The trigger of a cookie press turns the pull of the fingers into a push on a pawl. Positions with the trigger at rest: x from the rod's axis down the grip, y backward from the head's front face.

- Pivot pin: 5.8 mm, at 19.5 / 8.5. A return spring 9.2 mm across lies round it; one leg, of 1.2 mm wire, 4.8 mm to one side of the middle, needs a seat in the trigger.
- Pawl pin: 4.9 mm, at 14.5 / 26.5, for a pawl 16.4 mm wide.
- Swing: 21.5° backward into a hollow grip, 25 mm wide inside. At rest it stops against a face at y = 0, from x = 28 to 35.5, less a pocket from 28.6 to 31.8.
- Reach: the grip's back is at y = 47.5, and small hands allow 75 mm to the front of the trigger.
- Load: 170 N from the fingers, about 560 N on the pawl pin and 700 N on the pivot.
- 200,000 a year, light and cheap.

I mould it in ABS as a shell, open at the back, where the grip hides the hollow. The tool opens toward the fingers, and two slides core the pin holes.

The pins set the wall. The shell is 2.8 mm thick, but the cheeks round the pins are 3.4 mm. The pawl pin then bears with 560 / (2 × 3.4 × 4.9) = 17 MPa and the pivot with 18 MPa, under half of ABS's yield. Between the cheeks about 17 mm is left for the pawl.

Outside, the trigger is 23 mm wide at the front and about 24 mm at the back, drafted 0.6° a side, so it clears the grip. Its front slopes outward to y = −20.5, which makes the reach 68 mm. Four hollows, 2 mm deep, keep the fingers from sliding down.

Two cross ribs stiffen the hollow. The first has a notch, 11.4 mm wide, that keeps the spring's leg from sliding outward.

CAD program (CadQuery, mm):

```python
"""Trigger."""

from math import radians, tan
import cadquery as cq

DRAFT = 0.6
GRIP_ROOT = 34.5
WEB = 1.6
TRIGGER_W = 23
TRIGGER_WALL = 2.8
FINGERS, HOLLOW = [(36, 0), (43, -4.5), (58.5, -10), (73.5, -14), (88, -17.5), (102, -20.5)], 2  # crests, and depth between them
TRIGGER_TIP, TRIGGER_HEEL = (107, -20.5), (113.5, 10)
NOSE = [(20, 33), (6.5, 33), (6.5, 21), (13.5, 2), (26, 2), (28, 0)]
CHEEK_T, CHEEK_X = 3.4, 27  # the walls are thicker round the pins
PIVOT = cq.Vector(19.5, 8.5)
PIVOT_D = 6
PAWL_PIN = cq.Vector(14.5, 26.5)
PAWL_PIN_D = 5
TRIGGER_RIBS = (50, 80)
NOTCH_W, NOTCH_H = 11.4, 1.5  # in the first rib, for the return spring's leg
RETURN_WIRE = 1.2
RETURN_R = 4


def finger_line(inset):
    """Front of the trigger, this far under its skin: a slope, then four hollows."""
    crests = [(x, y + inset * (1.1 if y else 1)) for x, y in FINGERS]
    front = cq.Workplane("XY").moveTo(*crests[0]).lineTo(*crests[1])
    for crest in crests[2:]:
        front = front.sagittaArc(crest, HOLLOW)
    return front


def trigger_side():
    outline = finger_line(0).polyline([TRIGGER_TIP, TRIGGER_HEEL, *NOSE], includeCurrent=True).close().val()
    nose = cq.selectors.BoxSelector((0, 0, -1), (PIVOT.x, 40, 1))
    grip = cq.selectors.BoxSelector((GRIP_ROOT, -30, -1), (TRIGGER_HEEL[0] - 1, 40, 1))
    return (
        cq.Sketch()
        .face(outline)
        .vertices(nose)
        .fillet(7.5)
        .reset()
        .vertices(grip)
        .fillet(2)
        .reset()
    )


def trigger_wedge(inset):
    """The trigger's two drafted sides."""
    front, half = TRIGGER_TIP[1] - 1, TRIGGER_W / 2 - inset
    back, back_half = front + 70, half + 70 * tan(radians(DRAFT))
    return (
        cq.Workplane("YZ")
        .polyline([(back, back_half), (front, half), (front, -half), (back, -back_half)])
        .close()
        .extrude(150)
    )


def trigger_room(inset):
    """The hollow of the trigger, this far under its skin; open at the back and between the cheeks."""
    tip = cq.Vector(TRIGGER_TIP) + cq.Vector(-inset, 0)
    way = cq.Vector(TRIGGER_HEEL) - cq.Vector(TRIGGER_TIP)
    back = [tip + way * (1.1 * inset / way.y), tip + way * 2]
    points = [(p.x, p.y) for p in back] + [(0, 40), (0, -5), (NOSE[-1][0], -5), (NOSE[-1][0] + 0.2, inset)]
    cheeks = cq.Workplane("XY").box(2 * CHEEK_X, 100, 2 * TRIGGER_W).cut(trigger_wedge(CHEEK_T))
    return (
        finger_line(inset)
        .polyline(points, includeCurrent=True)
        .close()
        .extrude(TRIGGER_W, both=True)
        .intersect(trigger_wedge(inset))
        .cut(cheeks)
    )


rib_top = PIVOT.y - RETURN_R - RETURN_WIRE / 2 + NOTCH_H
trigger = (
    cq.Workplane("XY")
    .placeSketch(trigger_side())
    .extrude(TRIGGER_W, both=True)
    .intersect(trigger_wedge(0))
)
trigger = (
    trigger.edges()
    .filter(lambda e: abs(e.Center().z) > 1 and e.Center().y < 0.1)
    .fillet(1.5)
)

# cross ribs; the first seats the spring
ribs = (
    cq.Workplane("XZ", origin=(0, rib_top, 0))
    .pushPoints([(x, 0) for x in TRIGGER_RIBS])
    .rect(WEB, TRIGGER_W)
    .extrude(30, taper=-DRAFT)
)
trigger = trigger.cut(trigger_room(TRIGGER_WALL).cut(ribs))

notch = cq.Workplane("XY", origin=(TRIGGER_RIBS[0], rib_top, 0)).box(4 * WEB, 2 * NOTCH_H, NOTCH_W)
trigger = trigger.cut(notch)

for centre, d in ((PIVOT, PIVOT_D), (PAWL_PIN, PAWL_PIN_D)):
    pin = cq.Workplane("XY").center(centre.x, centre.y).circle(d / 2).extrude(TRIGGER_W, both=True)
    trigger = trigger.cut(pin)

result = trigger
```
